- Holds a small forked steel clip on the back of a hand plane's blade wedge. The clip links the wedge to an adjusting screw.
- Clip: 2.28 mm thick, with a 6.0 mm hole.
- Wedge: cast iron, tapped 7/32-24 (5.56 × 1.058 mm), with full thread to 9.9 mm below the face that the clip lies on.
- A ledge runs along the wedge 6.6 mm above the screw's axis. The adjusting screw's head, 10.5 mm across, lies beside this screw's head, with its axis 11.2 mm below.
- Access is from behind, with a screwdriver, until the nut that sets the blade's depth is fitted; its rim then hangs across the screw's axis.
- Load: a light push or pull on the clip, 11.2 mm below the axis, while the wedge is being set. Cutting forces don't pass through it.
- Workshop air, wood dust, some damp.
- 20,000 a year.

A plain slotted screw does this. It is cold headed from C10C wire, its thread is rolled, and it is blackened against damp.

The head is 9.5 mm across. That covers the clip's 6.0 mm hole with a ring 1.75 mm wide, and stays 1.85 mm clear of the ledge above and 1.2 mm clear of the adjusting screw's head below. It is 3.2 mm high with a rounded edge, and its slot of 1.4 × 1.6 mm leaves half the height under the blade of the screwdriver.

The shank is 9.5 mm long. Less the clip's 2.28 mm, 7.2 mm goes into the iron, nearly seven turns, and the tip stops 2.7 mm short of the end of the full thread, so the head always seats first. The plain part under the head is 1.1 mm, shorter than the clip is thick, so it never reaches the tapped hole.

The model, in FreeCAD:

```python
"""Clip screw."""

import FreeCAD as App
import Part
from FreeCAD import Vector

NO_7_32 = 5.56  # 7/32-24: clip screw
length = 9.5
head_radius, head_height, head_fillet = 4.75, 3.2, 2
slot_width, slot_depth = 1.4, 1.6

# A slotted screw whose head stands on z = 0.
shank = Part.makeCylinder(NO_7_32 / 2, length, Vector(0, 0, -length))
tip_edges = [e for e in shank.Edges if e.CenterOfMass.z < -length + 0.01]
shank = shank.makeChamfer(0.6, tip_edges)

head = Part.makeCylinder(head_radius, head_height)
top_edges = [e for e in head.Edges if e.CenterOfMass.z > head_height - 0.01]
head = head.makeFillet(head_fillet, top_edges)

slot = Part.makeBox(
    30,
    slot_width,
    slot_depth,
    Vector(-15, -slot_width / 2, head_height - slot_depth),
)

result = head.fuse(shank).cut(slot)
Part.show(result)
```
